- Job: grip and cushion for a drive wheel of an indoor sweeping robot that runs on dry tiles, sealed floors and short carpet.
- Wheel axis 70 mm above the floor; the wheels have no springs.
- Rim, measured along the axle from the chassis face: 122 mm diameter at 19 mm, tapering to 120.2 mm at 60 mm. The tyre is put on from the outer, smaller end and stays on for the wheel's life. From 19 down to 16 mm the wheel's inner cover carries the rim on, narrowing to 121.6 mm; it is screwed on after the tyre.
- Room: a wheel arch of 76 mm radius; 10 to 65 mm along the axle.
- Load 177 N per wheel. In an emergency stop each wheel brakes with about 61 N.
- 8,000 a year.

With no springs in the wheel, the rubber is the only cushion. I use the full height from the rim to the 70 mm rolling radius, about 9 mm of natural rubber, and 44 mm of width.

The bore tapers with the rim, so the tyre slides on freely until it is nearly home. It is then bonded to the rim, because braking pulls along the joint. The innermost 3 mm of the bore stay free of adhesive, so that the cover goes in and comes off again.

It is compression-moulded, with the parting at the middle of its width. The tread follows from that: 24 grooves run in from each side face, parallel to the axle, so both mould halves pull straight off. Each is 4 mm wide, 2.5 mm deep and 18 mm long. The two rows are staggered by half a pitch, so the grooves of the two sides do not reach the floor together. A plain band 8 mm wide remains between them. The outer edges are rounded by 5 mm.

The model, in CadQuery:

```python
"""Tyre."""

import cadquery as cq

WHEEL_D = 140
RIM_D = 122
TYRE = (16, 60)
TREAD_BLOCKS = 24

r, rim, (low, high) = WHEEL_D / 2, RIM_D / 2, TYRE
tyre = (
    cq.Workplane("XZ")
    .moveTo(rim + 0.1, low)
    .lineTo(r - 5, low)
    .tangentArcPoint((5, 5))
    .lineTo(r, high - 5)
    .tangentArcPoint((-5, 5))
    .lineTo(rim - 0.83, high)
    .close()
    .revolve(360, (0, 0, 0), (0, 1, 0))
)
for k, (z, way) in enumerate(((low, 1), (high, -1))):
    grooves = (
        cq.Workplane("XY", origin=(0, 0, z))
        .polarArray(r, k * 180 / TREAD_BLOCKS, 360, TREAD_BLOCKS)
        .rect(5, 4)
        .extrude(way * 18)
    )
    tyre = tyre.cut(grooves)

result = tyre
```
